A granite measuring machine of about 1,600 kg stands on four M20 levelling screws, and each screw needs a pad between it and a laboratory floor that is not flat. The screw stands head down; its hexagon head is 30 mm across flats and 12.5 mm high, and it must turn on the pad without walking off. A lock nut's underside is 35 mm above the floor, and at least 5 mm must stay free between it and the head for levelling. If the stand rocks, two feet carry everything, so take 8 kN on one pad. Keep the floor pressure under 0.7 MPa. We need eight a year.

Floor pressure sets the area. 168 × 84 mm gives 8,000 / 14,112 = 0.57 MPa. The outline is laser-cut from 20 mm mild steel, which needs no tooling for eight pieces.

The screw's head is 34.6 mm across its corners, so a milled round seat of 36 mm lets it turn and still keeps it in place. The seat is 3 mm deep. The head's upper face then stands at 17 + 12.5 = 29.5 mm, which leaves 5.5 mm below the lock nut.

The plate must spread the load from the head to its ends. Across the middle, where 17 mm is left under the seat, bending comes to about 35 MPa if the floor presses back evenly. Mild steel this thick yields at 225 MPa, so 20 mm plate is strong enough. It is not stiff enough to press evenly on bare concrete: each 84 mm half, under 47.6 N/mm, would bend up 47.6 × 84⁴ / (8 × 210,000 × 56,000) = 0.025 mm at its end, and concrete gives only about 0.002 mm under 0.57 MPa. The pad therefore keeps 0.7 MPa as a mean over its area, but under the head the pressure is several times higher. If the limit holds for every spot of the floor, this pad misses it, so ask which is meant before the plates are cut. If it is every spot, cut them from 15 mm plate and lay 5 mm of soft cork rubber under each. The height stays 20 mm, so 5.5 mm stay free below the lock nut, and bending rises to about 35 × (17 / 12)² = 70 MPa. The sheet must give several times the 0.06 mm by which the thinner plate's ends would bend up, and take up the floor's unevenness as well, so try one pad on the floor with pressure film first. The pad is not fixed to the screw: weight holds it, and it can be shifted while the stand is being levelled.

The model, in CadQuery:

```python
"""Foot pad."""

import cadquery as cq


def about(middle, size):
    return middle - size / 2, middle + size / 2


def size(span):
    return span[1] - span[0]


FOOT_PAD = (about(0, 168), about(0, 84), (0, 20))
PAD_SEAT_D, PAD_SEAT_DEPTH = 36, 3


def block(xs, ys, zs):
    return (
        cq.Workplane("XY", origin=(xs[0], ys[0], zs[0]))
        .box(size(xs), size(ys), size(zs), centered=False)
    )


pad = (
    block(*FOOT_PAD)
    .faces(">Z")
    .workplane(origin=(0, 0, 0))
    .hole(PAD_SEAT_D, PAD_SEAT_DEPTH)
)

result = pad
```
